This part turns a lever's 90° swing into three resting heights for a probe station's platen: 0 at the start, 0.3 mm at 30° and 5 mm at 90°. Heights count from the base's top face. A crowned roller, 16 mm across and 5 wide, runs at radius 24 with its axle pointing at the cam's axis; its lowest point starts at 14 mm. It presses down with up to 200 N. Two bearings, 15 x 28 x 7, lie at 0 to -7 and -11 to -18. Their retaining screws reach up 2.5 mm between radii 13 and 22. A pulley of 15 mm bore sits from -18 to -56, with a set screw at -33 and an end screw M6. A cover stands 33 mm behind the axis. The track is greased yearly. Output is 60 a year.

Rolling contact under 200 N asks for a hard face, and the bearings for a true shaft. Cam and shaft are therefore turned in one from 42CrMo4. The face is milled with a ball cutter, the piece nitrided and the shaft ground.

The 60 mm head stays 3 mm inside the cover. It stands on a neck of 19 mm, 3.5 high, which lifts it over the retaining screws.

Three flat levels cross the face. The roller stays on the lowest for about the first 11° of swing, on the 0.3 mm step from about 23° to 33°, and on the top from about 81°. Small errors of the lever's angle thus don't change the height. The main ramp rises 4.7 mm over 17.5, so the load drives back with at most 200 N x 6.4 mm = 1.3 N m.

A flat takes the pulley's set screw, and the shaft's end is tapped M6. The shaft ends at -55.5, 0.5 mm inside the pulley. If it ended level with the pulley, at -56, the end screw's washer could meet the shaft before it clamps the pulley against the lower bearing: the two bearings may each be 0.12 mm narrow, which alone lets the pulley 0.24 mm further up the shaft.

The model, in OpenSCAD:

```openscad
// Lift cam. Face cam with three dwells, in one with its shaft; z = 0 is the top of the base.

$fn = 96;
eps = 0.01;

SLIP = 0.02;  // clearance of a hub that is pushed on by hand
UNDERCUT = [1.3, 0.4];  // width, and depth on the diameter, of a grinding relief
FOOT_H = 50;
BASE_T = 20;
BASE_TOP = FOOT_H + BASE_T;
STEP_LIFT = 0.3;
LOAD_LIFT = 5;
CAM_D = 60;
CAM_FACE = 14;
HUB_Z = 26;
PULLEY_H = 12;
PULLEY_Z = HUB_Z - PULLEY_H;
LIFT_BEARING = [15, 28, 7];
JOURNAL = LIFT_BEARING[0] + 0.005;
SHAFT_D = LIFT_BEARING[0] - SLIP;
SHAFT_FLAT = LIFT_BEARING[0] / 2 - 0.5;
FLAT_L = 7;
SHAFT_END_THREAD = 12.5;
CAM_NECK = 3.5;
CAM_SET_Z = 37;
END_GAP = 0.5;  // the shaft ends so far inside the pulley, so that the end screw's washer clamps the pulley

end = PULLEY_Z - BASE_TOP + END_GAP;
r = CAM_D / 2;
top = CAM_FACE + LOAD_LIFT;

// Revolves an outline of (diameter, z) about z.
module turned(profile) {
    rotate_extrude() polygon([for (p = profile) [p[0] / 2, p[1]]]);
}

// Blind thread, upwards from z = 0: the core hole runs three pitches further.
module tap(m, pitch, depth) {
    translate([0, 0, -eps]) {
        cylinder(d = m - pitch, h = depth + 3 * pitch + eps);
        cylinder(d = m, h = depth + eps);
    }
}

// Shaft, bearing journal with its grinding relief, and cam blank
module blank() {
    root = LIFT_BEARING[0] - UNDERCUT[1];
    turned([
        [0, end], [SHAFT_D - 1, end], [SHAFT_D, end + 0.5], [SHAFT_D, -BASE_T],
        [JOURNAL, -BASE_T], [JOURNAL, -UNDERCUT[0]], [root, -UNDERCUT[0]], [root, 0],
        [19, 0], [19, CAM_NECK], [CAM_D, CAM_NECK], [CAM_D, top], [0, top]
    ]);
}

// Space above the dwells and ramps, across the whole cam
module cam_cut() {
    step_z = CAM_FACE + STEP_LIFT;
    ramp_x = 3.5;   // foot of the load ramp
    ramp_end = -14;
    ramp_r = 10;
    slope = atan2(top - step_z, ramp_x - ramp_end);
    arc_x = ramp_x + ramp_r * tan(slope / 2);
    steps = 8;

    rotate([90, 0, 0])
        linear_extrude(CAM_D + 2, center = true)
            polygon(concat(
                [[r + 1, top + 1], [r + 1, CAM_FACE], [13, CAM_FACE], [9, step_z]],
                [for (i = [0 : steps]) let (a = slope * i / steps)
                    [arc_x - ramp_r * sin(a), step_z + ramp_r * (1 - cos(a))]],
                [[ramp_end, top], [ramp_end, top + 1]]
            ));
}

difference() {
    blank();
    cam_cut();
    // flat for the set screw
    translate([SHAFT_FLAT, -5, CAM_SET_Z - BASE_TOP - FLAT_L / 2])
        cube([SHAFT_D - SHAFT_FLAT, 10, FLAT_L]);
    translate([0, 0, end]) tap(6, 1, SHAFT_END_THREAD);
}
```
